A drone stands on four feet, each where a leg meets a ground bar. Leg and bar are both 22 mm across and butt in one straight line. Two M4 cap screws stand on top of the tube, 16 mm each side of the butt, with heads 7 mm across and 4 mm high. They are fitted last, from above, with the foot already in place.

The foot must hold the tube's axis 20 mm above the ground, cover the butt, and neither turn nor creep along. On the leg's side the tube is straight for 33 mm before it bends. A hard landing brings 276 N on one foot. It meets mud, water, chemicals and sunlight. We need 1,200 a year.

I make the foot as a thick rubber sleeve, 40 mm across, which sets the 20 mm height. EPDM suits sun and water. Its wall of about 9 mm cushions the landing.

The bore is 21.45 mm, 2.5 % under the tube, so the sleeve grips when pushed on. Grip alone could let it turn in mud, so the screws key it: each goes down through a 7.4 mm hole and its 7 mm head stays inside the rubber. A small boss round each hole rises 4 mm above the sleeve.

A length of 52 mm reaches 26 mm each side of the butt. That covers the screw heads with 6.5 mm to spare and ends before the leg's bend. The outer edges are rounded by 3 mm.

It is compression moulded round a mandrel that is drawn out endways. The end faces lean in by 0.5 mm toward the rim, as draft for the two mould halves.

The model, in CadQuery:

```python
"""Foot sleeve. Covers the joint of leg and bar; the screws' heads key it."""

import cadquery as cq

LEG_D = 22
FOOT_D = 40
FOOT_L = 52
FOOT_SCREW = 16
STRETCH = 0.975

half, r = FOOT_L / 2, FOOT_D / 2
foot = (
    cq.Workplane("XY")
    .polyline([(-half, STRETCH * LEG_D / 2), (half, STRETCH * LEG_D / 2), (half - 0.5, r), (0.5 - half, r)])
    .close()
    .revolve(360, (0, 0, 0), (1, 0, 0))
    .edges(cq.selectors.RadiusNthSelector(-1))
    .fillet(3)
)
heads = (
    cq.Workplane("XY", origin=(0, 0, r - 4))
    .rarray(2 * FOOT_SCREW, 1, 2, 1)
    .eachpoint(cq.Solid.makeCone(6.5, 6, 8))
)
holes = cq.Workplane("XY").rarray(2 * FOOT_SCREW, 1, 2, 1).circle(3.7).extrude(r + 4)

result = foot.union(heads).cut(holes)
```
